Hot refrigerant gas has to get from a compressor to a condenser, and on its way dry the melt water in a tray. Coordinates in mm: x from the centreline, y from the cabinet's front, z above the deck.

- Compressor socket at (40, 260, 140) and condenser socket at (494, 190, 252.6). Both open to the front, have a 6.1 mm bore and take 8 mm of tube, brazed.
- Tray inside: 478.8 × 178.8 mm, centred on (0, 140), floor at z = 0.6, rim at 40. Water stands up to z = 30. Two 16 mm standpipes rise at x = ±160, y = 140.
- Drain valves hang down to z = 95 at (0, 85) and (−120, 170).
- A lagged vessel, 64 mm across, stands at (280, 120) from z = 124 up.

The gas is at up to 16 bar. The tray receives up to 0.6 litres a day. We need 80 a year.

Copper tube, 6 mm outside with a 0.8 mm wall, fits both sockets and brazes well. At 16 bar the wall sees only 1.6 × 4.4 / 1.6 = 4.4 MPa.

To give its heat to the water, the tube drops into the tray and runs round three sides of a loop: 250 mm along the back, 130 mm forward and 420 mm along the front. After the bends, about 0.73 m lies flat, 2.4 mm above the tray's floor, so even shallow water touches it. The loop passes outside both standpipes.

The line then rises at x = 210 and crosses to the condenser at y = 70, which clears the lagged vessel by 15 mm.

Every bend has a radius of 24 mm, four diameters, so one tool bends the whole line and the tube keeps its round bore. It is one length, with no joint under water. Epoxy paint protects the copper, except at the ends, which must stay bare for brazing.

The part in FreeCAD (millimetres):

```python
"""Discharge line. Here z is measured from the floor; the deck, the brief's z = 0, lies at DECK_Z = 124.5."""

import FreeCAD as App
import Part
from FreeCAD import Vector

BASE_Z = 120
ANGLE_T = 3
DECK_T = 1.5
DECK_Z = BASE_Z + ANGLE_T + DECK_T
TRAY, TRAY_Y = (480, 180, 40), 140
SOCKET = 8
DISCHARGE_D = 6
LINE_WALL = 0.8
LINE_R = 24
UNIT_Y = 370
CONDENSER_OUT = 24
ROW_PITCH = 25.4
CONDENSER_PASSES = 10
STUB_Y = 180
CONDENSER_IN = CONDENSER_OUT + (CONDENSER_PASSES - 1) * ROW_PITCH
CONDENSER_X = 494
PORT_X = 40
PORT_Y = 110
PORT_Z = 140
HOT_X, HOT_FRONT, HOT_BACK, HOT_Z = TRAY[0] / 2 - 30, TRAY_Y - 70, TRAY_Y + 60, DECK_Z + 6  # the hot gas passes through the tray, and dries it
DISCHARGE = [(PORT_X, UNIT_Y - PORT_Y + SOCKET, DECK_Z + PORT_Z), (PORT_X, HOT_BACK, DECK_Z + PORT_Z), (PORT_X, HOT_BACK, HOT_Z), (-HOT_X, HOT_BACK, HOT_Z),
             (-HOT_X, HOT_FRONT, HOT_Z), (HOT_X, HOT_FRONT, HOT_Z), (HOT_X, HOT_FRONT, DECK_Z + CONDENSER_IN), (CONDENSER_X, HOT_FRONT, DECK_Z + CONDENSER_IN),
             (CONDENSER_X, UNIT_Y - STUB_Y + SOCKET, DECK_Z + CONDENSER_IN)]
points = [Vector(*p) for p in DISCHARGE]
radius = LINE_R
d = DISCHARGE_D
wall = LINE_WALL

# every corner is square, so each bend starts and ends one radius from it
edges = []
start = points[0]
for before, corner, after in zip(points, points[1:], points[2:]):
    bend_start = corner + (before - corner).normalize() * radius
    bend_end = corner + (after - corner).normalize() * radius
    centre = bend_start + bend_end - corner
    middle = centre + (corner - centre).normalize() * radius
    edges.append(Part.LineSegment(start, bend_start).toShape())
    edges.append(Part.Arc(bend_start, middle, bend_end).toShape())
    start = bend_end
edges.append(Part.LineSegment(start, points[-1]).toShape())
path = Part.Wire(edges)


def rod(r):
    profile = Part.Wire([Part.makeCircle(r, points[0], Vector(0, -1, 0))])
    return path.makePipeShell([profile], True, False)


result = rod(d / 2).cut(rod(d / 2 - wall))
Part.show(result)
```
